Design the closure for the side port of a suction socket on an artificial leg. Air must leave as the stump settles and none may return. The port ring has a smooth mouth 32 mm across and 5.5 mm deep, then an M28 × 1 thread 6.5 mm long that ends flush with the socket's inside, where skin lies. The wearer removes the closure every day with finger and thumb, so it may stand up to 15 mm out of the ring. A bought O-ring of 29 × 1.5 mm and a bought 10 mm umbrella valve with a 2.5 mm stem do the sealing. Sweat is constant; 300 a year.

Acetal turns cleanly, stands sweat and runs smoothly in a plastic thread, so I turn the body from bar and mill the grip.

The threaded spigot is 6.5 mm long and ends flush inside. A 31.8 mm head seats on the shoulder. Its groove is 29.4 mm across, which leaves 1.3 mm to the mouth for the 1.5 mm cord: 13% squeeze, enough to seal and still easy to turn.

The grip is a wing 30 mm long, 5 thick and 12 high, standing 10.5 mm out of the ring. Its 15 mm hub has an 11 mm bore, and the umbrella sits sheltered at the bottom on a 2.5 mm web. Four 1.2 mm vents on a 7.2 mm circle lie wholly under the 10 mm disc. On the skin side, a pocket 2 mm deep keeps the umbrella's bulb from standing out.

The part in CadQuery (millimetres):

```python
"""Valve. Closes the port; z = 0 is the shoulder that it is screwed down on. Its inner face is flush with the ring."""

import math
import cadquery as cq

FINE_LEAD = 0.7  # chamfer that leads a fine thread in
PORT_LENGTH = 12
PORT_MOUTH_DEPTH = 5.5
VALVE_THREAD = 28
VALVE_D = 31.8
VALVE_HEAD = 4
SEAL_GROOVE_D = 29.4  # squeezes the cord by 13%
SEAL_GROOVE_W = 2
VALVE_SPIGOT = PORT_LENGTH - PORT_MOUTH_DEPTH
VALVE_RELIEF_D = 26.4
VALVE_RELIEF_W = 2
GRIP_D = 30  # over the wing that finger and thumb turn it by
GRIP_H = 12
GRIP_T = 5
GRIP_HUB = 15
GRIP_BLEND = 4
GRIP_EDGE = 3
GRIP_BORE = 11
VALVE_VENT_D = 1.2
VALVE_VENT_CIRCLE = 7.2
UMBRELLA_STEM = 2.5
BULB_ROOM = 4.5
BULB_H = 2
VALVE_WEB = 2.5
UMBRELLA_Z = BULB_H + VALVE_WEB - VALVE_SPIGOT


def wing_outline():
    """The valve's grip from above: a wing across a hub."""
    hub, side, end = GRIP_HUB / 2, GRIP_T / 2 + GRIP_BLEND, VALVE_D / 2 + GRIP_T
    along = math.sqrt((hub + GRIP_BLEND) ** 2 - side**2) + 0.01
    # direction in which the short flat between hub and blend faces
    way = math.atan2(along, side) - math.acos((hub + GRIP_BLEND) / math.hypot(side, along))
    hub_x, hub_y = hub * math.cos(way), hub * math.sin(way)
    blend_x, blend_y = side - GRIP_BLEND * math.cos(way), along - GRIP_BLEND * math.sin(way)
    mid_x, mid_y = side - GRIP_BLEND * math.cos(way / 2), along - GRIP_BLEND * math.sin(way / 2)
    return (
        cq.Workplane("XY")
        .moveTo(0, -end)
        .lineTo(GRIP_T / 2, -end)
        .lineTo(GRIP_T / 2, -along)
        .threePointArc((mid_x, -mid_y), (blend_x, -blend_y))
        .lineTo(hub_x, -hub_y)
        .threePointArc((hub, 0), (hub_x, hub_y))
        .lineTo(blend_x, blend_y)
        .threePointArc((mid_x, mid_y), (GRIP_T / 2, along))
        .lineTo(GRIP_T / 2, end)
        .lineTo(0, end)
        .mirrorY()
    )


thread, relief, head, grip, top = VALVE_THREAD / 2, VALVE_RELIEF_D / 2, VALVE_D / 2, GRIP_D / 2, VALVE_HEAD + GRIP_H
groove, land = SEAL_GROOVE_D / 2, (VALVE_HEAD - SEAL_GROOVE_W) / 2

wing = (
    cq.Workplane("XY", origin=(0, 0, VALVE_HEAD))
    .circle(grip)
    .extrude(GRIP_H)
    .faces(">Z")
    .edges()
    .fillet(GRIP_EDGE)
    .intersect(wing_outline().extrude(top))
)

valve = (
    cq.Workplane("XZ")
    .polyline([
        (0, -VALVE_SPIGOT), (thread - FINE_LEAD, -VALVE_SPIGOT), (thread, FINE_LEAD - VALVE_SPIGOT), (thread, -VALVE_RELIEF_W), (relief, -VALVE_RELIEF_W), (relief, 0),
        (head, 0), (head, land), (groove, land), (groove, VALVE_HEAD - land), (head, VALVE_HEAD - land), (head, VALVE_HEAD), (0, VALVE_HEAD),
    ])
    .close()
    .revolve(360, (0, 0, 0), (0, 1, 0))
    .union(wing)
)

valve = (
    valve.faces(">Z")
    .workplane(origin=(0, 0, 0))
    .cboreHole(UMBRELLA_STEM, GRIP_BORE, top - UMBRELLA_Z)
    .faces("<Z")
    .workplane(origin=(0, 0, 0))
    .hole(BULB_ROOM, BULB_H)
    .polarArray(VALVE_VENT_CIRCLE / 2, 0, 360, 4)
    .hole(VALVE_VENT_D)
)

result = valve
```
